- Holds the bearings on which a robot's head and neck turn. Datum: the turning axis and the top of the steel plate below.
- Two ball bearings 30 x 42 x 7 mm, with a 12 mm spacer between them. A flat ring screwed on top closes the stack.
- The plate is 4.76 mm thick, has a 41.2 mm hole on the axis, and can be tapped.
- Below the lower bearing a turning spacer, 34 mm across, passes down through the plate.
- A servo stands on the plate, its face 30 mm behind the axis.
- A 4 mm pin turns with the shaft and sweeps just above the ring, out to 28 mm from the axis. It must be stopped about 65° to each side of straight ahead.
- Load: the head's weight, and 16 N m of tipping from a push at the head.
- 100 a year.

Both bearings must share one axis, so they sit in one 42 mm bore, 25.7 mm deep, cut in a single lathe set-up from 6061 bar. The stack of 7, 12 and 7 mm is 26 mm high only in name, as each bearing may be up to 0.12 mm narrow: in a bore of 26 mm, the closing ring could stand 0.24 mm off the outer race and leave the stack loose. Here even a stack of 25.76 mm stands 0.06 mm proud, so the ring bears on the outer race. The bore may come out up to 0.1 mm shallower, but no deeper. A 3 mm lip with a 38 mm opening carries the lower bearing and clears the 34 mm spacer.

Tipping of 16 N m over bearing centres 19 mm apart gives 840 N on each. On the upper seat, 42 x 6.2 mm below the bore's chamfer, that is under 3.5 N/mm².

The outside is 58 mm, which leaves 1 mm to the servo. A 41 mm spigot, 2.5 mm deep, centres the housing in the plate.

Four 4.5 mm holes for long M4 screws lie 25 mm from the axis. Two of them are at 78° to each side of the front, where their cap heads stop the pin at 65°, so no separate stops are needed.

The model, in CadQuery:

```python
"""Pan housing."""

import math
import cadquery as cq

CLEAR = {3: 3.4, 4: 4.5, 5: 5.5, 6: 6.6}  # clearance holes, ISO 273 medium
BEARING = (30, 42, 7)  # 6806
BEARING_SPACER, HOUSING_D, HOUSING_LIP, HOUSING_SPIGOT, HOUSING_BORE = 12, 58, 3, (41, 2.5), 38
STACK_PROUD = 0.3  # each bearing may be 0.12 narrow, and the ring must still bear on the outer race; bore depth 25.7 +0/-0.1
HOUSING_HEIGHT = HOUSING_LIP + 2 * BEARING[2] + BEARING_SPACER - STACK_PROUD
HOUSING_SCREWS = [(25 * math.sin(math.radians(a)), -25 * math.cos(math.radians(a))) for a in (78, -78, 150, -150)]  # the first two are the hard stops

# half section, as (diameter, z)
HOUSING_SECTION = [
    (HOUSING_BORE, -HOUSING_SPIGOT[1]), (HOUSING_SPIGOT[0] - 1, -HOUSING_SPIGOT[1]), (HOUSING_SPIGOT[0], 0.5 - HOUSING_SPIGOT[1]), (HOUSING_SPIGOT[0], 0),
    (HOUSING_D, 0), (HOUSING_D, HOUSING_HEIGHT - 0.5), (HOUSING_D - 1, HOUSING_HEIGHT),
    (BEARING[1] + 1, HOUSING_HEIGHT), (BEARING[1], HOUSING_HEIGHT - 0.5), (BEARING[1], HOUSING_LIP), (HOUSING_BORE, HOUSING_LIP),
]

housing = (
    cq.Workplane("XZ")
    .polyline([(d / 2, z) for d, z in HOUSING_SECTION])
    .close()
    .revolve(360, (0, 0), (0, 1))
    .copyWorkplane(cq.Workplane("XY", origin=(0, 0, HOUSING_HEIGHT)))
    .pushPoints(HOUSING_SCREWS)
    .hole(CLEAR[4], HOUSING_HEIGHT)
)

result = housing
```
